- Job: a valve on the inlet of a robot vacuum's dust bin. It opens while the fan runs and shuts when it stops, so no dust falls out as the bin is carried.
- Datum: middle of the inlet's flat rim, which faces up; x to the rear.
- Inlet: 69 × 10.5 mm with round ends, long side across. The rim round it is about 1.8 mm wide.
- Two pegs, 2.9 mm across, stand 10.3 mm ahead of the middle and 22 mm to each side, on pads level with the rim. Their 4.4 mm heads are formed after fitting and close to 0.4 mm above the rim.
- Air: upward, up to 1 kPa available.
- Room above: 13 mm to the filter frame.
- Fine dust and hair; opens at every start.
- One per robot, 60,000 a year.

With so little pressure to spare, a hinge with a pin would only add friction and catch hair. A flat piece of 0.5 mm silicone bends instead, and a steel-rule die cuts it from sheet.

It measures 22 × 72.6 mm with 3 mm corners, and laps the inlet by 1.8 mm at the back and ends. The front runs on to the pegs, 4.6 mm past their centres. The 3 mm holes slip over the pegs, and the heads nip the sheet by 0.1 mm.

The moving part, 14.4 × 72.6 × 0.5 mm, weighs about 0.6 g. Spread over the inlet's 700 mm², that is 8 Pa. Bending it to 45° takes roughly another 80 Pa at a modulus of 3 MPa, so about nine tenths of the 1 kPa is left for cleaning.

At 45° the tip rises 10 mm, inside the 13 mm available. When the fan stops, weight and springiness both close it.

The model, in build123d:

```python
"""Inlet flap, drawn where it sits in the robot: z = 0 is the floor, and the middle of the inlet's rim lies at (-14.2, 0, 43)."""

import math
from build123d import *

ADD = Mode.ADD
CUT = Mode.SUBTRACT
DRAFT = 0.7  # degrees
INLET_X = -14.2
DUCT_L = 69
DUCT_W = 10.5
CHIMNEY_TOP = 43
FLAP_PEG = (-24.5, 22)


def both(*points):
    """The points and their mirror images on the left side."""
    return [(x, side * y) for x, y in points for side in (1, -1)]


def oblong(length, width, places=((0, 0),), corner=0):
    with BuildSketch() as sketch:
        with Locations(*places):
            RectangleRounded(length, width, corner) if corner else Rectangle(length, width)
    return sketch.sketch


def span(x0, x1, y0, y1, corner=0):
    return oblong(abs(x1 - x0), abs(y1 - y0), [((x0 + x1) / 2, (y0 + y1) / 2)], corner)


def drafted(sketch, root, tip, draft=DRAFT):
    """Solids from the sketch at height root to height tip, narrowing by the draft."""
    solids = [Solid.extrude_taper(face, (0, 0, abs(tip - root)), draft) for face in sketch.faces()]
    return [Pos(0, 0, root) * (solid if solid.center().Z * (tip - root) > 0 else solid.mirror(Plane.XY)) for solid in solids]


def block(sketch, root, tip, mode=ADD, draft=DRAFT, places=(Location(),)):
    """Feature: a drafted extrusion or pocket, at each place."""
    solids = drafted(sketch, root, tip, draft) if draft else [Solid.extrude(Pos(0, 0, root) * face, (0, 0, tip - root)) for face in sketch.faces()]
    add([place * solid for place in places for solid in solids], mode=mode)


def posts(d, places, root, tip, mode=ADD, draft=DRAFT):
    """Feature: round bosses or cored holes, d across at the tip."""
    high, foot = abs(tip - root), Plane((0, 0, min(root, tip)))
    radii = (d / 2 + high * math.tan(math.radians(draft)), d / 2)[::1 if tip > root else -1]
    solid = Solid.make_cone(*radii, high, foot) if draft else Solid.make_cylinder(d / 2, high, foot)
    add([Pos(*place[:2]) * solid for place in places], mode=mode)


def holes(d, places, z0, z1):
    posts(d, places, z0, z1, CUT, 0)


FLAP, FLAP_T, FLAP_HOLE = (FLAP_PEG[0] - 4.6, INLET_X + DUCT_W / 2 + 1.8, -DUCT_L / 2 - 1.8, DUCT_L / 2 + 1.8, 3), 0.5, 3

with BuildPart() as flap:
    block(span(*FLAP), CHIMNEY_TOP, CHIMNEY_TOP + FLAP_T, draft=0)
    holes(FLAP_HOLE, both(FLAP_PEG), CHIMNEY_TOP, CHIMNEY_TOP + FLAP_T)

result = flap.part
```
